Job: let the front wheel of a rubber track turn freely on a fixed 20 mm axle. Measure from the belt's middle plane.

Two sealed 6004 bearings, 20 × 42 × 12 mm, sit on the axle, centred 31 mm to each side. Collars hold their inner rings. The side plates stand 45.5 mm to each side.

The wheel is a printed nylon pulley with an 8 mm web on the middle plane and a 52.3 mm bore. It goes on from the outboard side and is held by four M5 screws on a 66 mm circle. The screws run in 9 mm metal sleeves that stand 1.5 mm out of the web's inboard face.

In reverse at full torque both belt runs pull the wheel backward, about 720 N together. No drive torque passes through. Wet and gritty; 24 pieces a year.

The axle stands still and the belt always pulls the same way, so the outer rings turn under the load and would creep in a loose seat. I bore the seats to 41.98 mm for a press fit, 12 mm deep from each end. A 37 mm bore between them leaves a shoulder for each ring and saves weight.

The body is 52 mm outside, which guides the pulley's bore and leaves 5 mm of wall round the bearings. It is 74 mm long, so it ends flush with the bearings.

Inboard of the web stands a 78 × 9 mm flange with four M5 threads. Each is counterbored 9 mm × 1.5 deep, so the sleeves locate the wheel and the screws clamp metal on metal.

At 360 N a bearing, 6061-T6 is strong enough. It is turned from bar and anodised, with the seats masked.

The part in FreeCAD (millimetres):

```python
"""Idler hub."""

import math
import FreeCAD as App
import Part
from FreeCAD import Vector

BEARINGS = {"6004": (20, 27, 42, 12), "6002": (15, 20.4, 32, 9), "608": (8, 12.5, 22, 7)}  # ISO 15: bore, inner ring, outside, width
EDGE = 0.5
TIGHT_METAL = 0.02
WEB_T = 8
PULLEY_BORE = 52
PULLEY_BOLT_R = 33
SLEEVE_D = 9
SLEEVE_SEAT = 1.5
HUB_HALF = 37
HUB_FLANGE_D = 78
HUB_FLANGE_T = 9
SHOULDER_BORE = 37


def polar(r, angle, about=(0, 0)):
    return (about[0] + r * math.cos(math.radians(angle)), about[1] + r * math.sin(math.radians(angle)))


def bolt_circle(r, count, start=0):
    return [polar(r, start + 360 * k / count) for k in range(count)]


def half_section(*corners):
    """Half the section of a round piece, from corners (radius, z) or (radius, z, chamfer)."""
    points = []
    for before, corner, after in zip(corners[-1:] + corners[:-1], corners, corners[1:] + corners[:1]):
        here = Vector(corner[0], 0, corner[1])
        if corner[2:]:
            for other in (before, after):
                direction = Vector(other[0], 0, other[1]) - here
                direction.normalize()
                points.append(here + direction * corner[2])
        else:
            points.append(here)
    return Part.Face(Part.makePolygon(points + points[:1]))


PULLEY_BOLTS = bolt_circle(PULLEY_BOLT_R, 4, 45)
HUB_FLANGE_Z = -WEB_T / 2 - HUB_FLANGE_T


def make_idler_hub():
    seat, width = BEARINGS["6004"][2] - TIGHT_METAL, BEARINGS["6004"][3]
    pilot, flange, inside = PULLEY_BORE / 2, HUB_FLANGE_D / 2, SHOULDER_BORE / 2
    section = half_section(
        (seat / 2, -HUB_HALF, EDGE), (pilot, -HUB_HALF, EDGE), (pilot, HUB_FLANGE_Z), (flange, HUB_FLANGE_Z, EDGE), (flange, -WEB_T / 2, EDGE), (pilot, -WEB_T / 2),
        (pilot, HUB_HALF, EDGE), (seat / 2, HUB_HALF, EDGE), (seat / 2, HUB_HALF - width), (inside, HUB_HALF - width), (inside, width - HUB_HALF), (seat / 2, width - HUB_HALF))
    part = section.revolve(Vector(0, 0, 0), Vector(0, 0, 1), 360)
    for x, y in PULLEY_BOLTS:
        part = part.cut(Part.makeCylinder(5 / 2, HUB_FLANGE_T, Vector(x, y, HUB_FLANGE_Z)))
        part = part.cut(Part.makeCylinder(SLEEVE_D / 2, SLEEVE_SEAT, Vector(x, y, -WEB_T / 2 - SLEEVE_SEAT)))
    return part


result = make_idler_hub()
Part.show(result)
```
